On the tail of a small quadcopter, a video antenna about 30 mm long must lean back 45 degrees and spring back after a crash, never swinging into the propellers beside it. It has a ferrule 3 mm across and 6.5 mm long to hold it by. The datum is the foot of a round post, 3.5 mm across, on a 2 mm plate. The plate has a slot 8 x 3.6 mm, long side fore and aft, centred 9.5 mm behind the post, and the craft stands 1.3 mm clear of the ground under that plate. A cable tie round the plate, 15.5 mm behind the post, also holds two battery wires, 1.8 mm thick, that run past on either side. We build 12,000 a year, and it should go on without screws.

Something that bends and returns calls for soft TPU, moulded in one piece.

Three grips stop it from turning. A collar with a 3.3 mm bore squeezes the 3.5 mm post. A tongue fills the plate's slot and snaps under it with a barb of 0.5 mm a side; that is 1.1 mm high, so it stays off the ground. A heel reaches back 18 mm under the cable tie. It is 1.8 mm thick like the wires, so the tie presses on all three.

A short riser carries the sleeve, which leans back 45 degrees. Its 2.8 mm bore grips the 3 mm ferrule over its full 6.5 mm, on the antenna's own axis.

The collar has three windows on alternate sides, through which the two mould halves form its bore. They widen outward by 5 degrees, so that the halves close on slanted faces and do not scrape.

The part in OpenSCAD (millimetres):

```openscad
/* Antenna holder. A soft collar on the rear post and a barbed tongue in the tail's slot fix its foot. The sleeve grips the antenna on its own axis. */

$fn = 96;
eps = 0.01;

PLATE_T = 2.0;
POST_D = 3.5;
REAR_POST = [0, 29.0];
TAIL_SLOT_Y = 38.5;
TAIL_SLOT = [8, 3.6];  // takes the tongue of the antenna holder
HOLDER_D = 6.0;
HOLDER_H = 6.0;
HOLDER_GRIP = 0.2;
COLLAR_WINDOWS = [-1, 1, -1];  // the side of each, from below; the mould's halves form the bore through them
COLLAR_BAND = HOLDER_H / len(COLLAR_WINDOWS);
SHUT_OFF = 5;  // each window widens outward by this angle, at which the mould's halves close on each other
HOLDER_W = 5.4;
HOLDER_L = 18.0;
HEEL_CHAMFER = 1.2;
RISER_W = 4.4;
BARB = 0.5;
BARB_H = 1.1;
BARB_TAPER = 35;
RISER = [[7.5, 0], [14, 0], [14, 9], [10.5, 5.5], [10.5, 3.6]];  // y, z from the post's foot
RISER_FILLET = 1.5;  // in the riser's inner corner
MAST_Y = 9.5;  // the lower mouth of the holder's sleeve, from the post's foot
MAST_Z = 6.2;
ANTENNA_LEAN = 45;
FERRULE_D = 3.0;
FERRULE_L = 6.5;
LEAD_D = 1.8;

module on_mast() {
    translate([0, MAST_Y, MAST_Z]) rotate([-ANTENNA_LEAN, 0, 0]) children();
}

// Extrudes a profile drawn in y, z to both sides of the middle
module across(width) {
    rotate([90, 0, 90]) linear_extrude(width, center = true) children();
}

module foot() {
    across(HOLDER_W) polygon([
        [0, 0],
        [HOLDER_L - HEEL_CHAMFER, 0],
        [HOLDER_L, HEEL_CHAMFER],
        [HOLDER_L, LEAD_D],
        [0, LEAD_D]
    ]);
}

module riser() {
    across(RISER_W)
        offset(r = -RISER_FILLET) offset(delta = RISER_FILLET) polygon(RISER);
}

// A slot along y whose ends are cylinders or cones
module slot(h, r1, r2) {
    reach = (TAIL_SLOT[0] - TAIL_SLOT[1]) / 2;
    hull()
        for (y = [-reach, reach])
            translate([0, y, 0]) cylinder(h = h, r1 = r1, r2 = r2);
}

module tongue() {
    r = TAIL_SLOT[1] / 2;
    translate([0, TAIL_SLOT_Y - REAR_POST[1], -PLATE_T]) {
        translate([0, 0, -eps]) slot(PLATE_T + 2 * eps, r, r);
        translate([0, 0, -BARB_H])
            slot(BARB_H, r + BARB - BARB_H * tan(BARB_TAPER), r + BARB);
    }
}

module collar_windows() {
    flare = HOLDER_D * tan(SHUT_OFF);
    for (k = [0 : len(COLLAR_WINDOWS) - 1]) {
        side = COLLAR_WINDOWS[k];
        sill = k * COLLAR_BAND;
        lintel = (k + 1) * COLLAR_BAND;
        rotate([90, 0, 0])
            linear_extrude(POST_D - HOLDER_GRIP, center = true)
                polygon([
                    [0, sill],
                    [side * HOLDER_D, sill - flare],
                    [side * HOLDER_D, lintel + flare],
                    [0, lintel]
                ]);
    }
}

difference() {
    union() {
        cylinder(h = HOLDER_H, d = HOLDER_D);
        foot();
        riser();
        on_mast() cylinder(h = FERRULE_L, d = HOLDER_W);
        tongue();
    }
    translate([0, 0, -eps])
        cylinder(h = HOLDER_H + 2 * eps, d = POST_D - HOLDER_GRIP);
    collar_windows();
    on_mast() translate([0, 0, -eps])
        cylinder(h = FERRULE_L + 2 * eps, d = FERRULE_D - HOLDER_GRIP);
}
```
